Please design the middle section of a small servo's housing. It holds the motor and carries away its 1.4 W. Origin: middle of the outline, heights from the surface the servo stands on.

- Outside: 40 x 20, corners R1.5, between joint faces at 8.3 and 27.5. On each lies a silicone gasket, 0.8 wide and squeezed to 0.5 thick.
- Below: a cover with a recess 38.3 x 18.3, R1.05, its stop at 7.2.
- Above: a gear deck whose plug reaches down to 24.2. The plug is 17.4 wide, from x = -18.7 to a round end of R8.7 about the motor, and hollowed to R1.95 round the two screws at x = -17.5.
- Motor: 17 across, axis at x = 9.85, from 3.7 to 22.7. The deck centres it; stall torque is 11 mN·m.
- Circuit board: 16.8 wide, x = -18.4 to 2.15, notched to R2.25 round the two screws there and to R9 about the motor, top face at 11.4, fitted from below.
- Four 2 mm screws pass at (±17.5, ±7.5).

Used outdoors, hosed down. 200,000 a year.

The section hardly changes along its height, and heat must spread from one end, so I extrude it in 6063 aluminium, saw it and mill it from both ends. Anodising protects it outdoors.

The extruded horns wrap the can over about 275°. I bore the seat to 17.2 mm, which leaves 0.1 mm all round for adhesive. The deck centres the motor, so this bore needs no tight fit. The wall beside it is 1.4 mm, and 0.5 at the lower lip.

From above, a pocket 17.5 mm wide and down to 24.1 takes the plug, with 0.05 mm of play each side. From below, a pocket up to 11.4 takes the board, which stops against the ends of four extruded ribs.

A lip, 38.2 x 18.2 mm, runs down to 7.2 and centres the lower cover. It has a 0.25 mm lead-in. The screws pass through 2.2 mm holes. Both joint edges have a 0.2 mm chamfer.

The part in FreeCAD (millimetres):

```python
"""Middle case."""

import math
import FreeCAD as App
import Part
from FreeCAD import Vector

CASE_L, CASE_W, CASE_R = 40, 20, 1.5
BAND_LOW_Z = 8.3
BAND_TOP_Z = 27.5
LIP_L = 38.2
LIP_W = 18.2
LIP_R = 1
LIP_LOW_Z = 7.2
LIP_LEAD = 0.25  # lead-in on the lip
BAND_CHAMFER = 0.2  # the bright edge along both ends of the aluminium
SCREW_X, SCREW_Y = 17.5, 7.5
SCREW_HOLE_D = 2.2
SCREWS = [(x, y) for x in (-SCREW_X, SCREW_X) for y in (-SCREW_Y, SCREW_Y)]
OUTPUT_X = -10
CENTRE_X = OUTPUT_X + 10.85
MOTOR_X = CENTRE_X + 9
CORE_HALF, CORE_MOTOR_R = 8.4, 8.35  # as extruded
SEAT_HALF, DECK_HALF, MOTOR_SEAT_R = 8.55, 8.75, 8.6  # machined for the board, the deck, and the motor with its glue line
CORNER_BOSS_R, CORNER_BLEND = 2.1, 1.6
HORN_X, HORN_Y, DIE_R = 2, 5.8, 0.4  # the horns wrap the motor
LEDGE_XS, LEDGE_W, LEDGE_Y = (-12, -2.5), 1.2, 7.5  # the board lies against these ribs
DECK_SEAT_Z, BOARD_SEAT_X = 24.1, 2.3
MOTOR_D = 17
BOARD_Z = 10.4
BOARD_T = 1
CASE_H = BAND_TOP_Z - LIP_LOW_Z


def line(start, end):
    return Part.LineSegment(start, end).toShape()


def arc(start, end, centre):
    """The shorter arc from start to end."""
    middle = centre + (start + end - centre * 2).normalize() * (start - centre).Length
    return Part.Arc(start, middle, end).toShape()


def prism(face, low_z, top_z):
    return face.translated(Vector(0, 0, low_z)).extrude(Vector(0, 0, top_z - low_z))


def rounded_box(length, width, radius, low_z, top_z, x=0, y=0):
    """A box centred on x, y with its upright edges rounded."""
    height = top_z - low_z
    box = Part.makeBox(length, width, height, Vector(x - length / 2, y - width / 2, low_z))
    return box.makeFillet(radius, [e for e in box.Edges if e.BoundBox.ZLength > height / 2])


def room_outline(half, end_x=None):
    """The room in the middle case: it dodges the two screws at the -x end, and ends round the motor or square at end_x."""
    boss_r, blend = CORNER_BOSS_R + SEAT_HALF - half, CORNER_BLEND - SEAT_HALF + half
    screw, wall_x = Vector(-SCREW_X, SCREW_Y, 0), OUTPUT_X - half
    along = math.sqrt((boss_r + blend) ** 2 - (SCREW_Y - half + blend) ** 2)
    side, end = Vector(screw.x + along, half - blend, 0), Vector(wall_x + blend, screw.y - along, 0)
    on_side, on_end = [screw + (centre - screw).normalize() * boss_r for centre in (side, end)]
    wall_top, side_start = Vector(wall_x, end.y, 0), Vector(side.x, half, 0)
    edges = [
        line(Vector(wall_x, 0, 0), wall_top),
        arc(wall_top, on_end, end),
        arc(on_end, on_side, screw),
        arc(on_side, side_start, side),
    ]
    if end_x is None:
        side_end = Vector(MOTOR_X, half, 0)
        edges += [
            line(side_start, side_end),
            arc(side_end, Vector(MOTOR_X + half, 0, 0), Vector(MOTOR_X, 0, 0)),
        ]
    else:
        side_end, end_top = Vector(end_x - blend, half, 0), Vector(end_x, half - blend, 0)
        edges += [
            line(side_start, side_end),
            arc(side_end, end_top, Vector(end_x - blend, half - blend, 0)),
            line(end_top, Vector(end_x, 0, 0)),
        ]
    edges += [e.mirror(Vector(0, 0, 0), Vector(0, 1, 0)) for e in reversed(edges)]
    return Part.Face(Part.Wire(edges))


def extruded_case():
    """The extruded section: horns wrap the motor, and ribs back the board."""
    room = prism(room_outline(CORE_HALF), LIP_LOW_Z, BAND_TOP_Z)
    room = room.cut(Part.makeBox(CASE_L, CASE_W, CASE_H, Vector(HORN_X, -CASE_W / 2, LIP_LOW_Z)))
    slot = Part.makeBox(MOTOR_D / 2, 2 * HORN_Y, CASE_H, Vector(HORN_X - MOTOR_D / 4, -HORN_Y, LIP_LOW_Z))
    motor = Part.makeCylinder(CORE_MOTOR_R, CASE_H, Vector(MOTOR_X, 0, LIP_LOW_Z))
    body = rounded_box(CASE_L, CASE_W, CASE_R, LIP_LOW_Z, BAND_TOP_Z)
    body = body.cut(room.multiFuse([slot, motor]).removeSplitter())
    ribs = [
        rounded_box(LEDGE_W, 2 * LEDGE_W, DIE_R, LIP_LOW_Z, BAND_TOP_Z, x, side * (LEDGE_Y + LEDGE_W))
        for x in LEDGE_XS for side in (-1, 1)
    ]
    body = body.multiFuse(ribs).removeSplitter()
    corners = [
        e for e in body.Edges
        if e.BoundBox.ZLength > CASE_H - 0.01
        and LEDGE_XS[0] - LEDGE_W < e.CenterOfMass.x < MOTOR_X / 2
        and min(abs(abs(e.CenterOfMass.y) - y) for y in (CORE_HALF, HORN_Y)) < 0.01
    ]
    return body.makeFillet(DIE_R, corners)


def level_faces(shape):
    """The horizontal faces, lowest first."""
    faces = [f for f in shape.Faces if f.BoundBox.ZLength < 0.01]
    return sorted(faces, key=lambda f: f.CenterOfMass.z)


case = extruded_case()

# lip for the bottom cover
around_lip = Part.makeBox(2 * CASE_L, 2 * CASE_W, BAND_LOW_Z - LIP_LOW_Z, Vector(-CASE_L, -CASE_W, LIP_LOW_Z))
around_lip = around_lip.cut(rounded_box(LIP_L, LIP_W, LIP_R, LIP_LOW_Z, BAND_LOW_Z))
case = case.cut(around_lip).removeSplitter()
case = case.makeChamfer(LIP_LEAD, level_faces(case)[0].OuterWire.Edges)
case = case.makeChamfer(BAND_CHAMFER, [e for f in level_faces(case)[1:] for e in f.OuterWire.Edges])

case = case.cut(prism(room_outline(DECK_HALF), DECK_SEAT_Z, BAND_TOP_Z))
case = case.cut(prism(room_outline(SEAT_HALF, BOARD_SEAT_X), LIP_LOW_Z, BOARD_Z + BOARD_T))
case = case.cut(Part.makeCylinder(MOTOR_SEAT_R, CASE_H + 2, Vector(MOTOR_X, 0, LIP_LOW_Z - 1)))
for x, y in SCREWS:
    case = case.cut(Part.makeCylinder(SCREW_HOLE_D / 2, CASE_H + 2, Vector(x, y, LIP_LOW_Z - 1)))

result = case.removeSplitter()
Part.show(result)
```
